In the wall of a pressure chamber, a lamp shines in through a sapphire disc 16 mm across and 6 mm thick. Pressure pushes the disc outward against a screwed steel retainer, and something must lie between the two so that metal doesn't bear on sapphire. The retainer's end face is flat up to Ø15.2 and has a hexagonal hole 8 mm across flats for the light. The disc sits in a bore of 16.2 mm that reaches 1 mm past it toward the retainer, and up to 2 mm of depth is free. An O-ring on the disc's other face seals at Ø13, so this side stays dry; the O-ring holds only while the disc stays on its metal stop. Pressure is 103 bar at work and 165 bar at proof, between -15 and 60 °C. Forty are needed each year.

The load follows from the sealed diameter: 10.3 MPa × π/4 × 13² = 1,370 N at work and 2,190 N at proof. It bears on the retainer's face less its hexagon, 181 - 55 = 126 mm², so the cushion sees 11 MPa, and 17 at proof.

PTFE would creep under that, and each run would let the disc move a little further off its stop and away from the O-ring. PEEK carries over 100 MPa in compression and is still soft enough to even out the contact on the sapphire.

The shape is a plain washer, cut from 1 mm sheet. Its outside is 16 mm, so the bore centres it, and its 8 mm hole matches the retainer's, so it takes no light. One millimetre is enough to keep the steel off the disc, and a thin sheet gives less under load.

The part in CadQuery (millimetres):

```python
"""Window cushion."""

import cadquery as cq

SIGHT_D = 8
WINDOW_D = 16
GASKET_T = 1

d = WINDOW_D
hole = SIGHT_D
t = GASKET_T

ring = cq.Workplane("XY").circle(d / 2).circle(hole / 2).extrude(t)

result = ring
```
